A rubber lip seal closes each side of a greased ball bearing, and on its own it would sag and work loose. Design the stiffener that the rubber is moulded onto.

Take the seal's inner face as datum. That face rests on a shoulder of the fixed outer ring, which begins at 67.6 mm diameter; the seal's rim then sits in a groove of 73.2 mm. In the middle turns a 52 mm shoulder, on which the rubber must flex freely. Apart from its lip the seal is 1.3 mm thick, and the ball cage passes 0.85 mm inside the datum, so nothing may project that way.

The mould has to hold the stiffener true while the rubber flows. Expect grease on one side, damp and dust on the other, and -15 to +100 °C. Two go into each bearing: 200,000 a year.

A flat ring is all the job needs: 0.5 mm DC01, blanked in one stroke of a compound die. It is phosphated, then coated with a bonding agent that grips the rubber as it cures; a flat ring has nothing else to hold it.

It lies flush with the seal's inner face, so nothing reaches toward the cage, and 0.8 mm of the seal's thickness is left for rubber.

The outside is 70.4 mm in diameter. That overlaps the outer ring's shoulder by 1.4 mm all round, so the steel is backed by steel, and still leaves 1.4 mm of rubber to squeeze in the groove. The bore is 59 mm, 3.5 mm clear of the turning shoulder, which gives the lip length to flex. The same round bore gives the mould an edge to centre on.

The part in build123d (millimetres):

```python
"""Seal insert."""

from build123d import *

INSERT_T, INSERT_R0, INSERT_R1 = 0.5, 29.5, 35.2

with BuildPart() as insert:
    with BuildSketch():
        Circle(INSERT_R1)
        Circle(INSERT_R0, mode=Mode.SUBTRACT)
    extrude(amount=INSERT_T)

result = insert.part
```
